A belt-driven carriage runs on two rails; at each end of its travel something must stop it if control is lost. The same piece is used at the motor end and the idler end.

Datum: the rails' seat, on the centre line, at the plane where the buffers stand; x away from the carriage.
- Base: seat 66 mm wide between two shoulders, with a 34 mm channel down its middle. It may be tapped.
- Two buffers with M4 studs, 15 mm across, meet the carriage plate, whose middle is 16.5 mm up.
- Full-speed hit: 2.7 kN on both buffers together.
- Belt wheel: axis at x = 12 (up to 15.5 at the idler), 26.6 mm across, top 14.5 mm up.
- Motor shaft: its end needs support by a bearing 19 x 6 mm, lying 16 to 22 mm up at x = 12.
- A sheet cover, flat for 26 mm either side of the middle, needs a prop 25 mm up.
- 1,200 a year.

One bridge over the belt can do all three jobs: stop, bearing housing and prop. It is milled from 6061-T6, 26 mm long and 65.8 mm wide, then anodised.

- The window under it is 30 mm wide and 15.5 mm high. That leaves 1.7 mm beside the wheel and 1 mm over it.
- The bearing sits in a 19.02 mm bore from below. The block is 0.2 mm narrower than its seat, because over the motor the shaft must centre it, not the shoulders.
- Two M4 threads, 20 mm either side and 16.5 mm up, hold the buffers in line with the carriage plate.
- Four M4 screws go down through counterbores, 15 mm apart in x. The 2.7 kN acts 16.5 mm up and tips the block over its outer edge with 45 N m. The two screws nearest the carriage, 20.5 mm from that edge, can hold this alone with about 1.1 kN each.
- A pad 46 mm wide rises to 25 mm and props the cover on its flat.

The part in build123d (millimetres):

```python
"""End stop. Bridges the belt from x = 0 outward; the rails' seat lies at z = 11. It carries two buffers, props the cover, and over the motor holds the bearing on the shaft's end, which centres it."""

from build123d import *

UP = (0, 0, 1)
DOWN = (0, 0, -1)
LEFT = (-1, 0, 0)
CUT = Mode.SUBTRACT
PITCH = {3: 0.5, 4: 0.7, 5: 0.8, 6: 1, 8: 1.25, 16: 2}
CLEAR = {3: 3.4, 4: 4.5, 5: 5.5, 6: 6.6, 8: 9}
COUNTERBORE = {3: 6.5, 4: 8, 5: 9.5, 6: 11}
LEAD_IN = 0.5
GROOVE_ROOM = 0.2  # beside what lies between two edges and is located by one of them, or by something else
RAIL_W = 12
RIB_H = 11
RAIL_Y = 27
BUFFER_AT = (20, 27.5)
STOP_L, STOP_H, STOP_PAD, STOP_WINDOW, STOP_SCREWS, MOTOR_BEHIND = 26, 33, 46, (30, 26.5), (7.5, 27.5), 12
OUTBOARD_SEAT = 19.02
COVER_Z = 38
COVER_T = 2


def both(half, middle=0):
    return (middle - half, middle + half)


def grid(x, y, z):
    """Every point of these coordinates; each is a number or several."""
    xs, ys, zs = (v if isinstance(v, (tuple, list)) else (v,) for v in (x, y, z))
    return [(a, b, c) for a in xs for b in ys for c in zs]


def facing(points, way=UP):
    """A place at each point, with its z along way."""
    return [Plane(origin=p, z_dir=way).location for p in points]


def block(x, y, z, mode=Mode.ADD):
    with Locations(tuple(sum(v) / 2 for v in (x, y, z))):
        Box(*(abs(v[1] - v[0]) for v in (x, y, z)), mode=mode)


def boss(points, way, d, length, mode=Mode.ADD):
    with Locations(*facing(points, way)):
        Cylinder(d / 2, length, align=(Align.CENTER, Align.CENTER, Align.MIN), mode=mode)


def drill(points, way, d, depth):
    """Holes from points on a face that looks along way."""
    boss(points, -Vector(way), d, depth, CUT)


def tap(points, way, size, depth):
    """Blind threads; the tap drill goes three pitches further."""
    drill(points, way, size, depth)
    drill(points, way, size - PITCH[size], depth + 3 * PITCH[size])


def cone(points, way, d, depth):
    with Locations(*facing(points, way)):
        Cone(d / 2 - depth, d / 2, depth, align=(Align.CENTER, Align.CENTER, Align.MAX), mode=CUT)


def counterbore(points, way, size, depth):
    drill(points, way, CLEAR[size], depth)
    drill(points, way, COUNTERBORE[size], size + 0.5)


def seat(points, way, d, depth):
    """Bores with a lead-in."""
    drill(points, way, d, depth)
    cone(points, way, d + 2 * LEAD_IN, LEAD_IN + 0.1)


DATUM_Y = RAIL_Y + RAIL_W / 2


def stop_screws(z):
    return grid(both(STOP_SCREWS[0], STOP_L / 2), both(STOP_SCREWS[1]), z)


top, half = COVER_Z - COVER_T, DATUM_Y - GROOVE_ROOM / 2
with BuildPart() as part:
    block((0, STOP_L), both(half), (RIB_H, STOP_H))
    block((0, STOP_L), both(STOP_PAD / 2), (STOP_H, top))
    block((0, STOP_L), both(STOP_WINDOW[0] / 2), (RIB_H, STOP_WINDOW[1]), CUT)
    seat([(MOTOR_BEHIND, 0, STOP_WINDOW[1])], DOWN, OUTBOARD_SEAT, top - 2 - STOP_WINDOW[1])
    drill([(MOTOR_BEHIND, 0, top)], UP, 12, 2)
    counterbore(stop_screws(STOP_H), UP, 4, STOP_H - RIB_H)
    tap(grid(0, both(BUFFER_AT[0]), BUFFER_AT[1]), LEFT, 4, 10)

result = part.part
```
